Make the removable back of a robot's torso, 3,000 a year. It carries the power switch, charging jack and USB port, and lets out about 8 W of heat. The datum is the centre of four M3 threads in the frame, at ±48 mm across and ±38 mm in height, all on one upright face. Side panels stand 83 mm to each side. Their rear outline runs, in mm behind and above the datum, through (−94, −173), (14, −44), (19, 134) and (68, 155). Each has a tongue 1 mm thick that reaches 3 mm inward, 1.5 mm under the outer surface. A collar covers the top edge from 173 mm up, and the base's deck closes the bottom. The switch needs a cut-out of 19.4 × 13 mm, the USB socket 15 × 8 mm and the jack an 8 mm hole, in panels 2 mm thick. Hands push on the cover when plugs go in.

This is a large, thin panel that people push on, so stiffness decides its shape. I mould it in ABS, 2.5 mm thick, and bow it 12 mm rearward in the middle, since a flat sheet of this size would drum. Two upright ribs run through the screw seats and two more cross them.

Four sunk wells carry the screws straight to the frame, so a push at the sockets goes into metal. The side edges are thinned to between 1.4 and 1.8 mm at the rim and lie over the tongues, which support them without more screws.

Switch, jack and USB port sit 26 mm apart in a recess of 84 × 28 mm with a 2 mm floor, as their snaps and nut require. The recess gives them a flat seat in the bowed wall.

Eight slots of 18 × 2.6 mm on each side give about 720 mm² for warm air. They lie outboard of the wells and clear of the recess.

The part in FreeCAD (millimetres):

```python
"""Back cover, as it stands in the robot: the datum of the four threads is at (0, 178, 264); x runs across, y rearward and z up."""

import math
import FreeCAD as App
import Part
from FreeCAD import Vector

X, Y, Z = Vector(1, 0, 0), Vector(0, 1, 0), Vector(0, 0, 1)
SIDES = (-1, 1)  # the robot's right and left; it faces -y
WALL = 2.5  # shells
SEAM = 0.3  # gap between neighbouring shells
LIP_T = 1
LIP_PLAY = 0.15
RIB_T, RIB_H = 1.3, 6  # ribs inside the large shells
CLEAR_D = 3.4
WELL_D, WELL_WALL = 7, 1.8  # sunk screw seats
POD_FRONT, POD_TAIL = (-6, 73, 62), (237, 43, 32)
POD_IN, POD_EDGE, POD_ROUND = 73, 137, 14
DECK_FRONT, DECK_TAIL = (-4, 75, 55), (237, 43, 26)
SIDE_IN = 83
TORSO_TOP = 437
BACK_LINE = [(242, TORSO_TOP), (246, 419), (197, 398), (192, 220), (84, 91)]
SIDE_FOOT = (-40, 114)
SIDE_ROUNDS = (4, 8, 20, 30, 3)  # at the corners of the back line
TONGUE_X = 80
BACK_BOW, BACK_RIB_Z, BACK_RIB_ENDS = 12, (170, 350), (135, 385)
VENT, VENT_X, VENT_Z, VENT_PITCH, VENTS = (18, 2.6), 68, 248, 6, 8
PORT, PORT_Z, PORT_Y, PORT_PITCH = (84, 28), 270, 199, 26
ROCKER_CUT, JACK_D, USB_CUT = (19.4, 13), 8, (15, 8)  # panel cut-outs: rocker switch, 5.5 x 2.1 jack, USB A
TIE_Y = 178
TIE_Z = (226, 302)
BACK_SCREW_X = 48


def tan(degrees):
    return math.tan(math.radians(degrees))


def across(x, y=0):
    """The plane of side views at x: its coordinates are y and z."""
    return App.Placement(Vector(x, y, 0), App.Rotation(Y, Z, X))


def facing(y):
    """The plane of front views at y: its coordinates are x and z, and it looks forward."""
    return App.Placement(Vector(0, y, 0), App.Rotation(X, Z, Y * -1))


def outline(points, radii, plane):
    """A closed polygon with rounded corners."""
    points = [Vector(*p) for p in points]
    radii = radii if isinstance(radii, (list, tuple)) else [radii] * len(points)
    corners = []
    for k, (p, r) in enumerate(zip(points, radii)):
        corner = [p]
        if r:
            a, b = (points[k - 1] - p).normalize(), (points[(k + 1) % len(points)] - p).normalize()
            half = a.getAngle(b) / 2
            corner = [p + a * (r / math.tan(half)), p + (a + b).normalize() * (r / math.sin(half) - r), p + b * (r / math.tan(half))]
        corners.append([plane.multVec(q) for q in corner])
    edges = []
    for corner, following in zip(corners, corners[1:] + corners[:1]):
        if len(corner) > 1:
            edges.append(Part.Arc(*corner).toShape())
        edges.append(Part.makeLine(corner[-1], following[0]))
    return Part.Wire(edges)


def inset(points, amounts):
    """The polygon with each side moved inward by its amount."""
    points = [Vector(*p) for p in points]
    sides = list(zip(points, points[1:] + points[:1]))
    turn = math.copysign(1, sum(a.cross(b).z for a, b in sides))
    lines = []
    for (a, b), amount in zip(sides, amounts):
        d = (b - a).normalize()
        lines.append((a + Z.cross(d) * (turn * amount), d))
    return [p + d * ((q - p).cross(e).z / d.cross(e).z) for (p, d), (q, e) in zip(lines[-1:] + lines[:-1], lines)]


def oblong(width, height, radius, plane, at=(0, 0)):
    return outline([(at[0] + s * width / 2, at[1] + t * height / 2) for s, t in ((-1, -1), (1, -1), (1, 1), (-1, 1))], radius, plane)


def both_sides(half):
    """A symmetric outline from its half at +x."""
    return list(half) + [(-x, y) for x, y in half[::-1]]


def rim_point(circle, angle, less=0):
    y, z, r = circle
    return Vector(y + (r - less) * math.cos(math.radians(angle)), z + (r - less) * math.sin(math.radians(angle)), 0)


def tangent_angles(front, tail):
    """Where the upper and the lower tangent touch two circles."""
    run, rise = tail[0] - front[0], tail[1] - front[1]
    slope, spread = math.degrees(math.atan2(rise, run)), math.degrees(math.acos((front[2] - tail[2]) / math.hypot(run, rise)))
    return slope + spread, slope - spread


def belt(front, tail, plane, less=0):
    """The outline of a belt round two circles."""
    upper, lower = tangent_angles(front, tail)
    a = [plane.multVec(rim_point(front, angle, less)) for angle in (upper, 180, lower)]
    b = [plane.multVec(rim_point(tail, angle, less)) for angle in (lower, 0, upper)]
    return Part.Wire([Part.Arc(*a).toShape(), Part.makeLine(a[2], b[0]), Part.Arc(*b).toShape(), Part.makeLine(b[2], a[0])])


def prism(wire, way):
    return Part.Face(wire).extrude(way)


def ruled(*wires):
    return Part.makeLoft(list(wires), True, True)


def pin(at, way, d, length, draft=0):
    """A round bar from at along way, which widens by draft."""
    if draft:
        return Part.makeCone(d / 2, d / 2 + length * tan(draft), length, at, way)
    return Part.makeCylinder(d / 2, length, at, way)


def pocket(y, width, height, radius, length, draft, at):
    """A rounded block from y rearward, which widens by draft."""
    grow = length * tan(draft)
    return ruled(oblong(width, height, radius, facing(y), at),
                 oblong(width + 2 * grow, height + 2 * grow, radius + grow, facing(y + length), at))


def well(foot, way, length):
    """The tube of a sunk screw seat, from the face that bears on the mating piece back to the wall."""
    return pin(foot, way, WELL_D + 2 * WELL_WALL, length, 1)


def well_bore(foot, way, length, floor=WALL):
    return pin(foot + way * floor, way, WELL_D, length, 1).fuse(pin(foot - way * 0.2, way, CLEAR_D, floor + 1))


def other_hand(shape):
    return shape.mirror(Vector(0, 0, 0), X)


def pair(*shapes):
    """Features and their twins on the other side."""
    return [*shapes, *map(other_hand, shapes)]


def pod(less=0):
    """The inner end of the left pod."""
    start = POD_IN + less
    body = prism(belt(POD_FRONT, POD_TAIL, across(start), less), X * (POD_EDGE - start))
    return body.makeFillet(POD_ROUND - less, [e for e in body.Edges if e.CenterOfMass.x < start + 1])


def deck(less=0):
    """The deck between the pods."""
    upper, _ = tangent_angles(DECK_FRONT, DECK_TAIL)
    front, tail = (rim_point(c, upper, less) for c in (DECK_FRONT, DECK_TAIL))
    return prism(outline([(front.x, 0), front, tail, (tail.x, 0)], 0, across(-POD_EDGE)), X * (2 * POD_EDGE))


def side_ring(less, x, depth):
    """The side's outline, drawn in by less, from x outward."""
    points = [SIDE_FOOT, (SIDE_FOOT[0], TORSO_TOP), *BACK_LINE]
    rounds = [0, 0] + [r + (less if k == 2 else -less * 0.8) for k, r in enumerate(SIDE_ROUNDS)]
    return prism(outline(inset(points, [less] * len(points)), rounds, across(x)), X * depth)


def back_body(wall=0):
    """All that lies in front of the bowed back."""
    (y0, z0), *line, (y1, z1) = BACK_LINE
    points = [(y0 - 4, z0 + 18), *line, (y1 - 18, z1 - 21.5), (0, z1 - 21.5), (0, z0 + 18)]
    points = inset(points, [wall] * 4 + [-wall] * 3)
    rounds = [0, SIDE_ROUNDS[1] - wall, SIDE_ROUNDS[2] + wall, SIDE_ROUNDS[3] - wall, 0, 0, 0]
    reach = SIDE_IN + 1 + wall
    sag = BACK_BOW * (reach / SIDE_IN) ** 2
    sections = [outline(points, rounds, across(x, BACK_BOW - (sag if x else 0))) for x in (-reach, 0, reach)]
    return Part.makeLoft(sections, True, False, False, 8)


def back_limits():
    """The opening between the side panels, the collar and the deck."""
    return ruled(*(outline(both_sides([(x, 60), (x, TORSO_TOP)]), 0, facing(y)) for x, y in ((SIDE_IN - 0.1, 80), (SIDE_IN - 1.8, 270))))


def port_recess(less=0):
    return pocket(PORT_Y - less, PORT[0] + 2 * less, PORT[1] + 2 * less, 4 + less, 12, 3, (0, PORT_Z))


def back_screws():
    return [Vector(s * BACK_SCREW_X, TIE_Y, z) for s in SIDES for z in TIE_Z]


def back_hollows():
    return [port_recess(), *(well_bore(p, Y, 30) for p in back_screws())]


def back_rebates():
    return pair(side_ring(WALL - LIP_T - LIP_PLAY, TONGUE_X - SEAM, 4))


def back_ribs():
    """Two ribs through the screw seats, and two across"""
    (y0, z0), (y1, z1), (y2, z2) = BACK_LINE[2:]

    def wall_at(z):
        return (y1 + (z - z1) * (y0 - y1) / (z0 - z1) if z > z1 else y1 + (z - z1) * (y2 - y1) / (z2 - z1)) - WALL

    bow = BACK_BOW * (1 - (BACK_SCREW_X / SIDE_IN) ** 2)
    section = both_sides([(RIB_T / 2, -RIB_H - 1), (RIB_T / 2 + 0.15, 2)])
    upright = ruled(*(outline(section, 0, App.Placement(Vector(BACK_SCREW_X, wall_at(z) + bow, z), App.Rotation()))
                      for z in (BACK_RIB_ENDS[0], z1, BACK_RIB_ENDS[1])))
    edge = back_body(WALL).translated(Y * -RIB_H)
    bowed = [pocket(wall_at(z) - RIB_H - 2, 2 * (TONGUE_X - 4), RIB_T, 0.4, 24, 0.6, (0, z)).cut(edge) for z in BACK_RIB_Z]
    return [*pair(upright), *bowed]


back = back_body().cut(back_body(WALL))
back = back.common(back_limits())
back = back.cut([deck(-SEAM), *pair(pod(-SEAM))])

inner = port_recess(2).fuse([*(well(p, Y, 30) for p in back_screws()), *back_ribs()])
back = back.fuse(inner.common(back_body(WALL / 2)))
back = back.cut([*back_hollows(), *back_rebates()])

vents = []
for k in range(VENTS):
    z, half = VENT_Z + k * VENT_PITCH, (VENT[0] - VENT[1]) / 2
    ends = [(VENT_X + s * half, z, VENT[1] / 2) for s in SIDES]
    vents.append(prism(belt(*ends, facing(185)), Y * 25))
back = back.cut(pair(*vents))

inside = facing(PORT_Y - 3)
cutouts = [prism(oblong(*size, 0.3, inside, (x, PORT_Z)), Y * 4) for size, x in ((ROCKER_CUT, -PORT_PITCH), (USB_CUT, PORT_PITCH))]
cutouts.append(pin(Vector(0, PORT_Y - 3, PORT_Z), Y, JACK_D + 0.2, 4))
back = back.cut(cutouts)

result = back
Part.show(result)
```
